Both hoses of an air slide connect at this end plate, which also holds the cylinder and two shafts. Datum: foot of the inner face at mid-width; z up, plate at negative y; mm.

- Cylinder plug, 21.56 diameter, x 0, z 24, end face at y −12. A disc spring, 20 x 10.2 x 0.5, fitted 0.8 high, presses it inward with 225 N. A G1/8 hose feeds it. Its O-ring, 22.2 across before it is squeezed, lies at y −8 to −10 and seals against this plate.
- Cylinder tube, 21.56 diameter, on the plug's axis, ending at y −6.
- Solid shaft, 16, x −40, z 18, ending at y −10, tapped M8.
- Hollow shaft, 16, x 40, z 18, ending at y −25.5 in an open hose port. It is already screwed tight elsewhere and must not turn.
- M10 x 1 stop or absorber, x ±32, z 37, 1,200 N; the stop's tip (x 32) swells to 9.6 down to y −3.
- Machine screws, x ±20, y −8.5: M5 from above, M6 from below.
- Switch rail, either side: M3 at y −5, z 28.5.

Quantity: 1,200 yearly.

The two shafts need different grips. The solid one stands on a seat floor 10 mm deep and is pulled in by an M8 screw from outside. The hollow one can take no screw, because its end is a port, and it cannot be turned. It passes right through the plate in a split clamp: a 1.5 mm slit runs from its bore to the side, and an M5 screw at x 54 closes it. The clamp grips at any small error of length and stops the shaft from unscrewing.

The plug's seat ends at y −12.3. A 20.3 mm pocket goes on to −12.8, so the spring stays centred and sits at its 0.8 mm height. The G1/8 port opens straight into it through an 8.8 mm hole.

The plate is sawn from 6061-T6 extrusion, milled on six sides and anodised. The slit comes last, so everything else is cut in a stiff block.

CAD program (FreeCAD, mm):

```python
"""Near plate."""

import math
import FreeCAD as App
import Part
from FreeCAD import Vector

SHAFT_X, SHAFT_Z = 40, 18
TUBE_Z = 24
STOP_X, STOP_Z = 32, 37
EDGE = 0.5  # chamfer of outer edges and lead-in of seats
BREAK = 0.3  # chamfer of small edges
LEAD, LEAD_L = 0.45, 1.5  # the 17 degree lead-in that a seal passes; its mouth is 0.3 wider than the fitted O-ring
SIDES = (-1, 1)
M3 = (3, 0.5, 2.5)
M5 = (5, 0.8, 4.2)
M6 = (6, 1, 5)
M10_FINE = (10, 1, 9)
G_EIGHTH = (9.728, 0.907, 8.8)  # ISO 228 G1/8 air port
PORT_DEPTH = 8
RUN_OUT = 2  # pitches of plain hole under a blind thread
PLATE_W, PLATE_H, PLATE_T = 120, 45, 25.5
RELIEF_FROM, RELIEF_W, RELIEF_DEPTH = 4, 13.5, 1  # under each plate, from its inner face
MOUNT_X, MOUNT_Y = 20, 8.5
MOUNT_D, MOUNT_TAP = 5.2, 10  # passes M5 from above, takes M6 from below
MOUNT_SINK_D, MOUNT_SINK = 9.5, 5.5
TUBE_SEAT = 12
SHAFT_SEAT = 10
SHAFT_SCREW_D, SHAFT_SINK_D, SHAFT_SINK = 9, 14, 8.3  # for the M8 screws
RAIL_SCREW_Y, RAIL_SCREW_Z, RAIL_TAP = 5, 28.5, 7
SLIT = 1.5
CLAMP_X, CLAMP_Y = 54, 12.5
CLAMP_D, CLAMP_SINK_D, CLAMP_SINK = 5.5, 9, 5.2
SHAFT_D = 16
TUBE_D = 21.6  # seat of the cylinder's tube and plug
SPRING_T = 0.5
SPRING_FITTED = 0.8
SPRING_POCKET_D, SPRING_FLOOR = 20.3, TUBE_SEAT + SPRING_FITTED
NEAR_SEAT = SPRING_FLOOR - SPRING_T
TIP_ROOM_D, TIP_ROOM = 10.5, 4
UP = Vector(0, 0, 1)
DOWN = Vector(0, 0, -1)
FAR = Vector(0, 1, 0)
NEAR = Vector(0, -1, 0)


def hole(way, point, d, depth):
    """A plain hole in a face that looks that way."""
    return Part.makeCylinder(d / 2, depth, Vector(*point), way * -1)


def mouth(way, point, d, lead=EDGE, length=None):
    """The chamfer of a hole's mouth, at 45 degrees unless its length is given."""
    return Part.makeCone(d / 2 + lead, d / 2, length or lead, Vector(*point), way * -1)


def seat(way, point, d, depth, lead=EDGE, length=None):
    """A hole with a chamfered mouth, at 45 degrees unless its length is given."""
    return hole(way, point, d, depth).fuse(mouth(way, point, d, lead, length))


def thread_lead(thread):
    return thread[1] / 5


def drilled(thread, depth):
    """How deep the hole for a blind thread goes."""
    return depth + RUN_OUT * thread[1]


def tapped(way, point, thread, depth, blind=True):
    """A tapped hole, plain at its major diameter."""
    tool = seat(way, point, thread[0], depth, thread_lead(thread))
    if blind:
        tool = tool.fuse(hole(way, point, thread[2], drilled(thread, depth)))
    return tool


def centred_box(center, length, width, height, axis=UP, angle=0):
    """A box around its center, turned about an axis through it."""
    box = Part.makeBox(length, width, height, Vector(-length / 2, -width / 2, -height / 2))
    box.Placement = App.Placement(center, App.Rotation(axis, angle)) * box.Placement
    return box


def cut_all(shape, tools):
    for tool in tools:
        shape = shape.cut(tool)
    return shape.removeSplitter()


def plate_outline(way, stock=0):
    """The plates' extruded section (y, z). way: +1 or -1, from the inner face outward; stock is left under the feet."""
    points = [(EDGE + stock, -stock), (RELIEF_FROM - stock, -stock), (RELIEF_FROM + RELIEF_DEPTH, RELIEF_DEPTH),
              (RELIEF_FROM + RELIEF_W - RELIEF_DEPTH, RELIEF_DEPTH), (RELIEF_FROM + RELIEF_W + stock, -stock),
              (PLATE_T - EDGE - stock, -stock), (PLATE_T, EDGE), (PLATE_T, PLATE_H - EDGE),
              (PLATE_T - EDGE, PLATE_H), (EDGE, PLATE_H), (0, PLATE_H - EDGE), (0, EDGE)]
    return [(way * y, z) for y, z in points][::way]


def plate_blank(way):
    """What both end plates share. The origin is at the foot of the inner face."""
    inward, outward, back = Vector(0, -way, 0), Vector(0, way, 0), way * PLATE_T
    points = [Vector(-PLATE_W / 2, y, z) for y, z in plate_outline(way)]
    plate = Part.Face(Part.makePolygon(points + points[:1])).extrude(Vector(PLATE_W, 0, 0))
    ends = [e for e in plate.Edges if abs(e.CenterOfMass.x) > PLATE_W / 2 - 0.01]
    plate = plate.makeChamfer(EDGE, ends)

    tools = []
    for side in SIDES:
        top = (side * MOUNT_X, way * MOUNT_Y, PLATE_H)
        tools.append(seat(UP, top, MOUNT_SINK_D, MOUNT_SINK))
        tools.append(hole(UP, top, MOUNT_D, PLATE_H))
        tools.append(tapped(DOWN, (side * MOUNT_X, way * MOUNT_Y, RELIEF_DEPTH), M6, MOUNT_TAP, blind=False))
    tools.append(seat(inward, (0, 0, TUBE_Z), TUBE_D, TUBE_SEAT, LEAD, LEAD_L))
    tools.append(seat(inward, (-SHAFT_X, 0, SHAFT_Z), SHAFT_D, SHAFT_SEAT))
    tools.append(seat(outward, (-SHAFT_X, back, SHAFT_Z), SHAFT_SINK_D, SHAFT_SINK))
    tools.append(hole(outward, (-SHAFT_X, back, SHAFT_Z), SHAFT_SCREW_D, PLATE_T))
    for side in SIDES:  # one for the stop screw, one spare for a shock absorber
        tools.append(tapped(inward, (side * STOP_X, 0, STOP_Z), M10_FINE, PLATE_T, blind=False))
        tools.append(mouth(outward, (side * STOP_X, back, STOP_Z), M10_FINE[0], thread_lead(M10_FINE)))
    # room for the stop's tip to swell
    tools.append(seat(inward, (STOP_X, 0, STOP_Z), TIP_ROOM_D, TIP_ROOM, BREAK))
    for side in SIDES:  # the switch rail fits either side
        tools.append(tapped(Vector(side, 0, 0), (side * PLATE_W / 2, way * RAIL_SCREW_Y, RAIL_SCREW_Z), M3, RAIL_TAP))
    return cut_all(plate, tools)


notch = (SLIT + 2 * EDGE) / math.sqrt(2)
tools = []

# port of the near chamber
port = (0, -PLATE_T, TUBE_Z)
tools.append(tapped(NEAR, port, G_EIGHTH, PORT_DEPTH, blind=False))
tools.append(hole(NEAR, port, G_EIGHTH[2], PLATE_T))

# room for the disc spring
tools.append(hole(FAR, (0, 0, TUBE_Z), TUBE_D, NEAR_SEAT))
tools.append(hole(FAR, (0, 0, TUBE_Z), SPRING_POCKET_D, SPRING_FLOOR))

# split clamp for the air shaft
tools.append(seat(FAR, (SHAFT_X, 0, SHAFT_Z), SHAFT_D, PLATE_T))
tools.append(mouth(NEAR, (SHAFT_X, -PLATE_T, SHAFT_Z), SHAFT_D))
slit = Vector(PLATE_W / 2, -PLATE_T / 2, SHAFT_Z)
tools.append(centred_box(slit, PLATE_W - 2 * SHAFT_X, 2 * PLATE_T, SLIT))
tools.append(centred_box(slit, notch, 2 * PLATE_T, notch, Vector(0, 1, 0), 45))
for side in SIDES:
    tools.append(centred_box(slit + Vector(0, side * PLATE_T / 2, 0),
                             PLATE_W - 2 * SHAFT_X, notch, notch, Vector(1, 0, 0), 45))
clamp = (CLAMP_X, -CLAMP_Y, PLATE_H)
tools.append(seat(UP, clamp, CLAMP_SINK_D, CLAMP_SINK))
tools.append(hole(UP, clamp, CLAMP_D, PLATE_H - SHAFT_Z))
tools.append(tapped(DOWN, (CLAMP_X, -CLAMP_Y, RELIEF_DEPTH), M5, SHAFT_Z - RELIEF_DEPTH, blind=False))

result = cut_all(plate_blank(-1), tools)
Part.show(result)
```
